A drone's terrain radar must look straight down from behind the plastic spray tank. The tank's rear face leans 16° forward and has two M4 bosses, 60 mm apart. The radar weighs 0.14 kg, measures 104 x 76 mm, and is held by two M4 threads in its top, 70 mm apart across the aircraft. That top lies level, 28 mm below the bosses' faces, with its middle 51 mm behind them. A fuel tank's cradle hangs 45 mm above the bosses. The rotor blades shake everything at up to 137 Hz, and pesticide drifts past. Plan for 100 a year.

The load is tiny, so stiffness and a level radar decide the shape. One bend in a laser-cut sheet gives both faces. I choose 4 mm 5052, which bends well, and leave it bare.

The flange is 44 mm long and lies on the leaning bosses. The bend opens to 106°, which cancels the tank's 16° and brings the shelf out level. The shelf ends 55 mm behind the bend, 13 mm past the radar's screws, and covers the front two thirds of the radar's top; at 110 mm wide it overlaps the 104 mm body slightly. The radar hangs below it, so the bracket doesn't block its view.

From the bosses it is 28 mm down to the bend, and 42 mm on to the radar's middle. Flange and shelf bend together, which I estimate at 480 N/mm. The radar's 0.14 kg and the shelf's 0.06 kg tilt as they move, so together they count as some 0.26 kg. That gives about 215 Hz for the bracket itself, above the blades' range of up to 137 Hz. A 3 mm sheet whose shelf covers the radar's whole top would resonate: the shelf's rear end would swing about twice as far as the radar's middle, and 200 N/mm under some 0.36 kg gives about 120 Hz. The tank's soft wall will lower the 215 Hz, probably back under 137 Hz, so the bracket still needs a shake test on the tank. The bend's inner radius is 4 mm. All four holes are 4.5 mm for M4.

The model, in CadQuery:

```python
"""Radar bracket, in the aircraft's coordinates: x across, y to the rear, z up from the ground.
The middles of the bosses' faces lie at y = 148.5, z = 274.4."""

import math
import cadquery as cq

CLEAR = {3: 3.4, 4: 4.5, 5: 5.5, 6: 6.6}
SHEET_T, BEND_R = 4, 4  # 3 mm sheet would bring the bracket nearer to the blades' 137 Hz
TANK_ROUND = 14
TANK_WINGS = ((246, 180, -126, 140, 14), (344, 146, -112, 112, 14))
INSERT_FLANGE = 2
RADAR_SCREW_X, RADAR_FLANGE, RADAR_SHELF, RADAR_W, RADAR_Y, RADAR_Z, RADAR_PITCH = 30, 44, 213, 110, 200, 246, 70  # the shelf ends soon after the radar's screws, to swing less
SIDES = (1, -1)


def sin(angle):
    return math.sin(math.radians(angle))


def cos(angle):
    return math.cos(math.radians(angle))


def tan(angle):
    return math.tan(math.radians(angle))


def tank_face(low, high):
    """The outside of the spray tank over two (y, z) points of a core, facing away from the tank; y runs up the face."""
    a, b = cq.Vector(0, *low), cq.Vector(0, *high)
    along = (b - a).normalized()
    way = 1 if a.y > 0 else -1
    normal = cq.Vector(0, along.z, -along.y) * way
    return cq.Plane(origin=(a + b) * 0.5 + normal * TANK_ROUND, xDir=(-way, 0, 0), normal=normal)


REAR_FACE = tank_face(*[(row[3], row[0]) for row in TANK_WINGS])
RADAR_SEATS = [(s * RADAR_SCREW_X, -26) for s in SIDES]  # on the rear face
RADAR_LEAN = math.degrees(math.atan2(TANK_WINGS[0][3] - TANK_WINGS[1][3], TANK_WINGS[1][0] - TANK_WINGS[0][0]))


def radar_line():
    """Middle line of the radar's bracket, as (y, z)."""
    p = REAR_FACE.toWorldCoords((0, 0, INSERT_FLANGE + SHEET_T / 2))
    knee = (p.y + (p.z - RADAR_Z - SHEET_T / 2) * tan(RADAR_LEAN), RADAR_Z + SHEET_T / 2)
    return [(knee[0] - RADAR_FLANGE * sin(RADAR_LEAN), knee[1] + RADAR_FLANGE * cos(RADAR_LEAN)), knee, (RADAR_SHELF, knee[1])]


RADAR_HOLES = [(s * RADAR_PITCH / 2, RADAR_Y) for s in SIDES]

# the sheet's outline, half its thickness to both sides of the middle line
top, knee, end = radar_line()
half = SHEET_T / 2
dy, dz = half * cos(RADAR_LEAN), half * sin(RADAR_LEAN)
miter = half * (1 - sin(RADAR_LEAN)) / cos(RADAR_LEAN)
inner = (knee[0] + miter, knee[1] + half)
outer = (knee[0] - miter, knee[1] - half)

bracket = (
    cq.Workplane("YZ")
    .polyline([
        (top[0] - dy, top[1] - dz),
        outer,
        (end[0], end[1] - half),
        (end[0], end[1] + half),
        inner,
        (top[0] + dy, top[1] + dz),
    ])
    .close()
    .extrude(RADAR_W / 2, both=True)
)

# the bend
bracket = bracket.edges(cq.selectors.NearestToPointSelector((0, *inner))).fillet(BEND_R)
bracket = bracket.edges(cq.selectors.NearestToPointSelector((0, *outer))).fillet(BEND_R + SHEET_T)

# screw holes to the tank and to the radar
seat_holes = cq.Workplane(REAR_FACE).pushPoints(RADAR_SEATS).circle(CLEAR[4] / 2).extrude(2 * SHEET_T, both=True)
radar_holes = (
    cq.Workplane("XY", origin=(0, 0, RADAR_Z))
    .pushPoints(RADAR_HOLES)
    .circle(CLEAR[4] / 2)
    .extrude(2 * SHEET_T, both=True)
)

result = bracket.cut(seat_holes).cut(radar_holes)
```
